A drone's battery pack slides into a bay from the rear and must lock, plug in and come out by hand. Design its case. Datum: front end y 0, bay floor z 0, centre x 0, in mm.

- Cells: 57.2 × 68 × 21.5, 180 g, loaded from the rear; tabs and leads need about 15 behind them. A separate cap closes the rear at y 85.
- Bay: 26.6 high; guides at x ±30.3 near y 9 and at x ±30.9 near y 73; side walls at x ±36.
- Catches: forward-facing stops at y 68, from x ±34.8 outward, hold the pack in. The bay's floor and sides end at about y 72, its roof at y 79.1.
- Plug: 15.6 × 8.2 × 8, keyed, shoulder at y 58.2, centre z 31.5, with a board 21 wide behind it. It must float 0.4 each way.
- Tunnel over the plug: 26 wide, top at z 38.2.
- Foam on the case's front pushes the pack rearward with 15 N.
- UL 94 V-0. 400 a year.

The case is a sleeve closed at the front, moulded in V-0 PC-ABS, which is tough enough for sprung latches. One long slide forms the inside, so walls of 1.2 mm need 0.5° of draft. Over 85 mm that narrows the front by 0.7 mm a side. Level skids under the floor and at the front of the roof keep the pack straight in its bay.

A hump on the roof, 24.8 wide, holds the plug in a loose pocket. A wider step behind it catches the plug's board and draws the plug out with the pack. Draft narrows the pocket by 0.05 mm a side toward its front, so with 0.38 mm round the plug at the rear it would float only 0.33 mm each way at the front and not the 0.4 mm it must have. The pocket therefore has 0.46 mm at the rear, which leaves 0.4 mm at the front. The board's room behind it is 0.02 mm a side looser still, so that the slide draws out, and leaves the hump's walls 1.15 mm thick at the mouth.

Each latch is part of the side: a beam 2.1 thick and 13 high, rooted at y 52, with a barb that overlaps its catch by 0.9 mm. Bending that far over 16 mm strains the root 3 × 2.1 × 0.9 / (2 × 16²) = 1.1%, and a full pinch takes it to about 1.2%, which PC-ABS bears. Behind the bay the beam steps outward into a ribbed finger pad, with a lip to pull by. Four ears at the mouth take the cap's screws.

CAD program (build123d, mm):

```python
"""Battery case. A sleeve, open to the rear, with a sprung latch on each side, rooted in the stiff corner at its floor. Its origin is at the middle of its front end, on the bay's floor."""

import math
from build123d import *

DRAFT, WALL_DRAFT, COVER_DRAFT, SHUT_DRAFT, SKIN, PLAY, FIT = 0.5, 1, 1.5, 4, 1.1, 0.3, 0.2
SLOPE, WALL_SLOPE, COVER_SLOPE, SHUT_SLOPE = (math.tan(math.radians(angle)) for angle in (DRAFT, WALL_DRAFT, COVER_DRAFT, SHUT_DRAFT))
ROOT_R = 0.5  # inside corners and the roots of ribs
PAD_Z = 64
POD_T = 4
ARM_Z = PAD_Z - POD_T  # the bay's roof, in the drone's own heights
RIM_Z = 69
BODY_FRONT = -30.4
BAY_H = 26.6
BAY_PLAY = 0.4
BAY_Z = ARM_Z - BAY_H
ESC_Z = RIM_Z
ESC_REAR = 30.5
XT60_W = 15.6
XT60_H = 8.2
XT60_BODY = 8
XT60_CUP_L = 4.5
XT60_MOUTH = ESC_REAR + 0.5
XT60_Z = ESC_Z - XT60_H / 2
BUFFER_SET = 2.1
CASE_Y = BODY_FRONT + SKIN + BUFFER_SET
CASE_WALL = 1.2
CASE_L = 85
CASE_HALF, CASE_H, CASE_R = 30.8, BAY_H - BAY_PLAY, 2.5  # at its mouth, from which it narrows by its core's draft
SKID_X, SKID_W, SKID_H, SKID_TOP_L = 26, 1.6, 0.15, 12  # level skids make up for that draft
CELLS_Y = CASE_WALL + 0.2
FOAM_X = 20.5
PLUG_FLOAT, PLUG_Y = 0.4, XT60_MOUTH - CASE_Y  # the least float each way, at the front of the plug's pocket; the plug's shoulder meets the socket
KEEPER_W, KEEPER_Y, OVERTRAVEL = 21, PLUG_Y + XT60_BODY, 0.4  # the board behind the plug; the cap's rib drives it home past the latches' catch
HUMP_HALF, HUMP_Y, HUMP_H = KEEPER_W / 2 + PLUG_FLOAT + CASE_WALL + PLAY, PLUG_Y + 1, ESC_Z + PLUG_FLOAT + CASE_WALL + FIT - BAY_Z
EAR_R = 2.5
EAR_L = 5.5
PILOT_D = 1.7
EARS = [(s * x, z) for s in (-1, 1) for x, z in ((FOAM_X, -2), (HUMP_HALF + 2, CASE_H + 2))]
LATCH_X, LATCH_T, LATCH_Z, LATCH_H = 32.5, 2.1, 2.7, 13
LATCH_ROOT, ROOT_L, CATCH_Y, LATCH_END, BARB, BARB_L = 52, 7, 68, 90, 0.9, 5  # a full pinch draws a barb in by 1.2
JOG_Y, JOG, GRIP_LIP = 72, 2.2, 1.5  # the finger pad steps outward behind the bay's sides, and ends in a lip to pull by
CATCH_X = LATCH_X + LATCH_T + FIT
LOW = (Align.CENTER, Align.CENTER, Align.MIN)


def level(z):
    return Plane.XY.offset(z)


def station(y):
    """An upright plane across the craft: its x is the craft's x, its y points up, and it faces forward."""
    return Plane.XZ.offset(-y)


def both_sides(points):
    """A closed outline from its right half."""
    return [*points, *[(-x, y) for x, y in reversed(points)]]


def xt60_outline(shrink=0.0):
    """The XT60's section, keyed by two bevels on its minus side."""
    with BuildSketch(mode=Mode.PRIVATE) as plan:
        Rectangle(XT60_W - 2 * shrink, XT60_H - 2 * shrink)
        chamfer(plan.vertices().group_by(Axis.X)[-1], 2.4 - 0.6 * shrink)
    return plan.sketch


def case_outline(inset=0.0):
    """The mouth of the battery case, seen from the rear; its sides lean in toward its roof."""
    half = CASE_HALF - inset
    with BuildSketch(mode=Mode.PRIVATE) as plan:
        Polygon(*both_sides([(half, SKID_H + inset), (half - CASE_H * SLOPE, CASE_H - inset)]), align=None)
        fillet(plan.vertices(), CASE_R - inset)
    return plan.sketch


def ears_outline():
    """The case's four screw ears, seen from the rear: two hang from its floor, two stand on its roof against the hump."""
    with BuildSketch(mode=Mode.PRIVATE) as plan:
        for x, z in EARS:
            with Locations((x, z)):
                Circle(EAR_R)
                Rectangle(2 * EAR_R, EAR_R + 0.3, align=(Align.CENTER, Align.MIN if z < 0 else Align.MAX))
                if z > 0:
                    Rectangle(EAR_R + 0.3, 2 * EAR_R, align=(Align.MAX if x > 0 else Align.MIN, Align.CENTER))
    return plan.sketch


def pocket(plan, depth, draft):
    """A drafted room with a round corner at its floor."""
    with BuildPart(mode=Mode.PRIVATE) as room:
        extrude(plan, depth, taper=draft)
        fillet(room.faces().sort_by(Axis((0, 0, 0), plan.face().normal_at()))[-1].edges(), ROOT_R)
    return room.part


def case_room():
    """The inside of the case, which widens toward its mouth: the cells' room, the plug's keyed pocket, behind it a wider one for its board, whose step draws the plug out,
    a way down for its leads, and the screws' pilot holes."""
    plug_z, keeper_stop, mouth = XT60_Z - BAY_Z, KEEPER_Y - 2 * OVERTRAVEL, station(CASE_L)
    loose = PLUG_FLOAT + 0.08  # round the board at the step; the plug's pocket starts 0.02 tighter, and draft takes 0.05 more by its front
    grow = (CASE_L - keeper_stop) * SLOPE + loose
    with BuildPart(mode=Mode.PRIVATE) as room:
        add(pocket(mouth * case_outline(CASE_WALL), CASE_L - CELLS_Y, DRAFT))
        extrude(station(keeper_stop) * Pos(0, plug_z) * xt60_outline(-loose + 0.02), keeper_stop - HUMP_Y + 0.5, taper=DRAFT)
        with BuildSketch(mouth):
            with Locations((0, plug_z)):
                Rectangle(KEEPER_W + 2 * grow, XT60_H + 2 * grow)
        extrude(amount=CASE_L - keeper_stop, taper=DRAFT)
        with BuildSketch(mouth):
            with Locations((0, CASE_H)):
                Rectangle(KEEPER_W + 2 * grow, XT60_H / 2)
        extrude(amount=CASE_L - KEEPER_Y - XT60_CUP_L, taper=DRAFT)
        with BuildSketch(mouth):
            with Locations(*EARS):
                Circle(PILOT_D / 2)
        extrude(amount=EAR_L + 0.5)
    return room.part


outside, pad, wall = LATCH_X + LATCH_T, LATCH_X + LATCH_T + JOG, CASE_HALF - CASE_WALL
with BuildPart() as case:
    extrude(station(CASE_L) * case_outline(), CASE_L, taper=DRAFT)
    split(bisect_by=Plane((0, 0, 0), z_dir=(0, 1, -SLOPE)))
    chamfer(case.faces().sort_by(Axis.Y)[0].edges(), 0.5)
    with BuildSketch(Plane.YZ.offset(SKID_X - SKID_W / 2)):
        Polygon((1, 1.2), (4, 0), (CASE_L, 0), (CASE_L, 1.2), align=None)
        Polygon((1, CASE_H - 1.2), (SKID_TOP_L, CASE_H - 1.2), (SKID_TOP_L - 3, CASE_H), (4, CASE_H), align=None)
    skids = extrude(amount=SKID_W, dir=(1, 0, 0))
    mirror(skids, about=Plane.YZ)
    with BuildSketch(level(CASE_H - CASE_WALL)):
        for y, half in ((HUMP_Y, HUMP_HALF - (KEEPER_W - XT60_W) / 2), (KEEPER_Y - 2 * OVERTRAVEL - 1.5, HUMP_HALF)):
            with Locations((0, y)):
                Rectangle(2 * half, CASE_L - y + 1, align=(Align.CENTER, Align.MIN))
    extrude(amount=HUMP_H - CASE_H + CASE_WALL, taper=DRAFT)
    split(bisect_by=station(CASE_L))
    extrude(station(CASE_L) * ears_outline(), EAR_L)
    # Latches: root, beam, barb with a ramp to the front, and a ribbed finger pad that ends in a lip
    with BuildSketch(level(LATCH_Z)) as latches:
        Polygon((wall, LATCH_ROOT - ROOT_L), (outside, LATCH_ROOT - 2), (outside, CATCH_Y - BARB_L), (CATCH_X + BARB, CATCH_Y - 1), (CATCH_X + BARB, CATCH_Y),
                (outside, CATCH_Y), (outside, JOG_Y), (pad, JOG_Y + JOG), (pad, LATCH_END - 2 * GRIP_LIP), (pad + GRIP_LIP, LATCH_END - GRIP_LIP), (pad + GRIP_LIP, LATCH_END),
                (LATCH_X + JOG, LATCH_END), (LATCH_X + JOG, JOG_Y + JOG + 0.8), (LATCH_X, JOG_Y + 0.8), (LATCH_X, LATCH_ROOT), (wall, LATCH_ROOT), align=None)
        fillet(latches.vertices().filter_by(lambda v: abs(v.X - LATCH_X) + abs(v.Y - LATCH_ROOT) < 0.01), 1.5)
    latch = extrude(amount=LATCH_H, taper=DRAFT)
    mirror(latch, about=Plane.YZ)
    with Locations((0, (JOG_Y + LATCH_END) / 2 - 0.5, LATCH_Z)):
        with GridLocations(2 * (pad - FIT), 2, 2, 4):
            Cone(0.6, 0.6 - LATCH_H * SLOPE, LATCH_H, align=LOW)
    add(case_room(), mode=Mode.SUBTRACT)

result = case.part
```
